- Connects the overflow of a waterjet cutting tank to the customer's 4 in drain pipe.
- Tank wall: upright steel plate, 6 mm thick, with a 102 mm hole. Datum is the hole's centre on the outer face; the pipe runs straight out from it.
- Pipe: 114.3 mm outside, with a standard pipe thread on its end.
- The next outlet is 460 mm away on the same level.
- Flow is by gravity, about 11 l/min with all jets open.
- Load: a metre of full pipe left unsupported, 250 N at 0.5 m from the wall.
- Always wet inside, splashed outside.
- 24 a year.

The wall is plain steel, so a piece of S235 tube can be welded straight to it and painted with the tank. Thick-walled tube, 127 mm outside and 102 inside, only has to be sawn and threaded; a turned flange would do no more here.

The bore equals the hole in the wall, so there is no step to catch scraps of foam. The 12.5 mm wall is there for the thread. With the 114.3 mm pipe thread cut into it, (127 - 114.3) / 2 = 6.3 mm remains. The thread itself is not drawn.

At 55 mm long it has room for about 35 mm of thread and some 20 mm of full wall beside the weld. The hanging pipe gives 125 Nm, which is under 2 MPa even in the threaded section.

CAD program (build123d, mm):

```python
"""Tank coupling. Its pipe thread is left off. x = 0 is the end that takes the pipe; the wall's outer face is at x = 55"""

from build123d import *

RIGHT = (1, 0, 0)
COUPLING_D = 127
COUPLING_BORE = 102
COUPLING_L = 55
CUT = Mode.SUBTRACT


def rod(d, points, way, length, mode=Mode.ADD):
    with Locations(*(Plane(p, z_dir=way).location for p in points)):
        Cylinder(d / 2, length, align=(Align.CENTER, Align.CENTER, Align.MIN), mode=mode)


def drill(d, points, way, depth):
    rod(d, points, way, depth, CUT)


with BuildPart() as coupling:
    rod(COUPLING_D, [(0, 0, 0)], RIGHT, COUPLING_L)
    drill(COUPLING_BORE, [(0, 0, 0)], RIGHT, COUPLING_L)

result = coupling.part
```
